A universal joint turns a jack's release valve from its handle. Please design the centre piece between the two forks.

Both forks are 20 mm across, with slots 12.2 mm wide that reach 11 mm from the joint's centre. One fork swings on a 5.95 mm pin, the other on a 3 mm grooved pin that also passes through the larger pin and must grip in your piece. The pins cross at right angles on the joint's centre.

The joint bends from 24° one way to 36° the other, and passes 8 Nm from the user's hand. It works in the open, with some oil and damp. 4,000 a year.

A 12 mm cube fits both slots with 0.2 mm of play, so its flat sides steady the forks. Its half diagonal is 8.5 mm, inside the 11 mm depth of the slots, and so it can turn without touching their roots.

Square bar of that size is stock. The piece is sawn to length, drilled and tumbled to take off the burrs. C45 gives firm walls around the pins, and blackening with a little oil is enough protection.

The two holes cross at the centre. The 6 mm one is reamed for a close fit on the larger pin. The other is drilled 3 mm, so that the grooved pin grips in it and locks both pins without clips. The larger hole leaves 3 mm of steel on each side.

CAD program (CadQuery, mm):

```python
"""Cross block."""

import cadquery as cq

CROSS_W = 12
CROSS_PINS = (6, 3)

cross = (
    cq.Workplane("XY")
    .box(CROSS_W, CROSS_W, CROSS_W)
    .faces(">Y").workplane(centerOption="CenterOfMass")
    .hole(CROSS_PINS[0])
    .faces(">X").workplane(centerOption="CenterOfMass")
    .hole(CROSS_PINS[1])
)

result = cross
```
